This shaft carries a servo motor's rotor and encoder at up to 4,000 rpm. Distances are from the mounting face. The output end is 6.345 mm (+0/−0.013), stands out 25.4 mm, and has two flats at 90 degrees, 16 mm long and 0.5 mm deep. Behind the face come a bearing of 10 mm bore from 3.5 to 9.5 mm, its inner ring 13.8 mm outside and held both ways; a rotor hub with an 11 mm bore, pressed on from the rear, from 23.5 to 55.5 mm; a bearing of 8 mm bore from 69.7 to 76.7 mm; and an encoder of 6.35 mm bore, whose two set screws, at 90 degrees, bear at 101.8 mm in line with the output flats. The rotor's magnet is magnetised on the shaft, which is held by its flats, so that the poles are clocked to them. Loads are 89 N sideways at 17.4 mm ahead of the face, 89 N inward and 1.3 N m. Dry air; 1,200 a year.

The neck just ahead of the face decides the strength. There 89 N × 15.9 mm bends 6.34 mm to 57 MPa, and the push and the torque bring the total to 75 MPa. Stainless 420, tempered to a yield of 600 MPa, has ample reserve and keeps the bare end from rusting. A 0.8 mm fillet eases the step.

The shaft is turned and then ground between centres, so that all seats run true to each other. Undercuts at the bearings' shoulders let the wheel run out.

A 12.5 mm collar stops the front bearing on one side and the hub on the other. A circlip in a 9.6 mm groove secures the bearing's front against the inward push. The hub's seat is 11.025 mm, for a press fit. Behind it the shaft drops to 10.5 mm, so the hub slides freely until its seat begins.

The flats at both ends are milled in line, which clocks the encoder to the output end.

The model, in build123d:

```python
"""Shaft. z = 0 is the mounting face; the flats look along +x and +y at both ends, and so clock the encoder to the poles."""

import math
from build123d import *

EDGE = 0.4
LEAD_IN = 0.5
SHAFT_D = 6.34  # 6.345 +0/-0.013
SHAFT_OUT = 25.4
FLAT_L = 16
FLAT_DEPTH = 0.5
FRONT_BEARING = (10, 22, 6, 13.8)  # 6900
REAR_BEARING = (8, 22, 7, 12.5)  # 608
JOURNAL_FIT = 0.004  # k5; the bearings have C3 clearance for it
FRONT_BEARING_AT, REAR_BEARING_AT = 3.5, 69.7
FRONT_SHOULDER_AT = FRONT_BEARING_AT + FRONT_BEARING[2]
CLIP_GROOVE_D = 9.6
CLIP_GROOVE_W = 1.1
WAVE_AT = REAR_BEARING_AT + REAR_BEARING[2]
SHEETS, SHEET_T = 61, 0.5
STACK_L = SHEETS * SHEET_T
STACK_AT = 25
HUB_BORE = 11
HUB_FIT = 0.025
HUB_RIM_W = 1.5
HUB_AT = STACK_AT - HUB_RIM_W
COLLAR_D, REAR_STEP_D, JOURNAL_OVER, SHAFT_END_AT = 12.5, 10.5, 0.5, 104
UNDERCUT = 0.4  # on the diameter: the grinding wheel's run-out at the bearings' shoulders
NOSE_AT, NOSE_R = -1.5, 0.8  # where the output end grows to the bearing's journal
CENTRE_D, CENTRE_PILOT_D, CENTRE_H = 3.2, 1.6, 3.5
ENCODER_FLAT_L = 4.5


def tan(degrees):
    return math.tan(math.radians(degrees))


def facing_front(z):
    """A plane at z that looks toward the shaft's tip."""
    return Plane((0, 0, z), x_dir=(1, 0, 0), z_dir=(0, 0, -1))


def half_section(*points):
    """The sketch of a turned shape, from (diameter, z) corners."""
    with BuildSketch(Plane.XZ) as sketch:
        with BuildLine():
            Polyline([(d / 2, z) for d, z in points], close=True)
        make_face()
    return sketch.sketch


def rims(part, z, radius):
    """The round edges of that radius at height z."""
    return [e for e in part.edges().filter_by(GeomType.CIRCLE) if abs(e.radius - radius) < 1e-4 and abs(e.arc_center.Z - z) < 1e-4]


FRONT_JOURNAL_D = FRONT_BEARING[0] + JOURNAL_FIT
REAR_JOURNAL_D = REAR_BEARING[0] + JOURNAL_FIT
HUB_SEAT_D = HUB_BORE + HUB_FIT
STACK_END = STACK_AT + STACK_L
JOURNAL_END = WAVE_AT + JOURNAL_OVER
SHAFT_FRONT = [
    (SHAFT_D - 2 * EDGE, -SHAFT_OUT), (SHAFT_D, EDGE - SHAFT_OUT), (SHAFT_D, NOSE_AT), (FRONT_JOURNAL_D - 2 * LEAD_IN, NOSE_AT),
    (FRONT_JOURNAL_D, NOSE_AT + LEAD_IN), (FRONT_JOURNAL_D, FRONT_SHOULDER_AT), (COLLAR_D, FRONT_SHOULDER_AT)]
SHAFT_REAR = [
    (COLLAR_D, HUB_AT), (HUB_SEAT_D, HUB_AT), (HUB_SEAT_D, STACK_END), (REAR_STEP_D, STACK_END + 1), (REAR_STEP_D, REAR_BEARING_AT),
    (REAR_JOURNAL_D, REAR_BEARING_AT), (REAR_JOURNAL_D, JOURNAL_END - EDGE), (REAR_JOURNAL_D - 2 * EDGE, JOURNAL_END), (SHAFT_D, JOURNAL_END),
    (SHAFT_D, SHAFT_END_AT - EDGE), (SHAFT_D - 2 * EDGE, SHAFT_END_AT)]
FRONT_GROOVES = [(CLIP_GROOVE_D, FRONT_BEARING_AT), (FRONT_BEARING[0] - UNDERCUT, FRONT_SHOULDER_AT)]
REAR_GROOVE = (REAR_BEARING[0] - UNDERCUT, REAR_BEARING_AT + CLIP_GROOVE_W)


def centre_hole(end, way):
    cone = (CENTRE_D - CENTRE_PILOT_D) / 2 / tan(30)
    return half_section(
        (0, end), (CENTRE_D, end), (CENTRE_PILOT_D, end + way * cone), (CENTRE_PILOT_D, end + way * CENTRE_H),
        (0, end + way * (CENTRE_H + CENTRE_PILOT_D / 2 / tan(59))))


with BuildPart() as shaft:
    revolve(half_section((0, -SHAFT_OUT), *SHAFT_FRONT, *SHAFT_REAR, (0, SHAFT_END_AT)))
    fillet(rims(shaft, NOSE_AT, SHAFT_D / 2), NOSE_R)
    for d, z in (*FRONT_GROOVES, REAR_GROOVE):
        with BuildSketch(facing_front(z)):
            Circle(COLLAR_D / 2)
            Circle(d / 2, mode=Mode.SUBTRACT)
        extrude(amount=CLIP_GROOVE_W, mode=Mode.SUBTRACT)
    revolve(centre_hole(-SHAFT_OUT, 1), mode=Mode.SUBTRACT)
    revolve(centre_hole(SHAFT_END_AT, -1), mode=Mode.SUBTRACT)
    for start, length in ((-SHAFT_OUT, FLAT_L), (SHAFT_END_AT - ENCODER_FLAT_L, ENCODER_FLAT_L)):
        with BuildSketch(Plane.XY.offset(start)), PolarLocations(SHAFT_D / 2, 2, angular_range=180):
            Rectangle(2 * FLAT_DEPTH, SHAFT_D)
        extrude(amount=length, mode=Mode.SUBTRACT)

result = shaft.part
```
